- Ties a left and a right landing leg of a spraying drone together, and carries one end of its pump tray.
- Datum: the middle of the span, x across the aircraft.
- Legs are 22 mm in diameter, with axes at x = ±262 at this height, leaning 19°.
- A clamp fitting on each leg takes a 16 mm round end, held by a horizontal M4 bolt at x = ±229.
- The tray rests on top, with vertical M4 bolts at x = ±45.
- A landing at twice the loaded weight spreads the legs with about 200 N. The tray and pumps weigh some 1.2 kg, shared by two such ties.
- Mud, wash water and chemicals.
- 400 a year.

This is a tie with a light load in the middle, so a straight tube does it: 16 mm 6061-T6 with a 2 mm wall, sawn, drilled in a jig and anodised.

The tube's section is 88 mm², and a 4.5 mm cross hole leaves 70 mm². At 200 N that is 3 MPa, so strength doesn't set the wall.

Its length is 490 mm. Each end then reaches 16 mm past its fitting's bolt, which keeps metal behind the hole, and stops about 2.5 mm short of the leaning leg.

The end holes run horizontally and the tray's holes vertically, as their bolts do. They are cut at right angles in one jig, so the tray lies flat when the fittings are bolted up. The piece is symmetrical and can't be fitted the wrong way round.

The part in CadQuery (millimetres):

```python
"""Brace. z runs across the aircraft from one end of the tube, so the middle of the span is at z = 245; x is vertical."""

import cadquery as cq

CLEAR = {3: 3.4, 4: 4.5, 5: 5.5, 8: 8.2}
BRACE_D = 16
BRACE_L = 490
GEAR_WALL = 2
TEE_BOLT = 33
BRACE_FLOOR = 17
SLED_BOLT_X = 45


def drilled_tube(d, wall, length, holes_x, holes_y):
    """A tube from z = 0 to length, with M4 clearance holes along x and along y."""
    tube = cq.Workplane("XY").circle(d / 2).circle(d / 2 - wall).extrude(length)
    for plane, holes in (("YZ", holes_x), ("XZ", holes_y)):
        drills = (
            cq.Workplane(plane)
            .pushPoints([(0, z) for z in holes])
            .circle(CLEAR[4] / 2)
            .extrude(d, both=True)
        )
        tube = tube.cut(drills)
    return tube


BRACE_HOLES = (BRACE_L / 2 - SLED_BOLT_X, BRACE_L / 2 + SLED_BOLT_X), (TEE_BOLT - BRACE_FLOOR, BRACE_L - TEE_BOLT + BRACE_FLOOR)

result = drilled_tube(BRACE_D, GEAR_WALL, BRACE_L, *BRACE_HOLES)
```
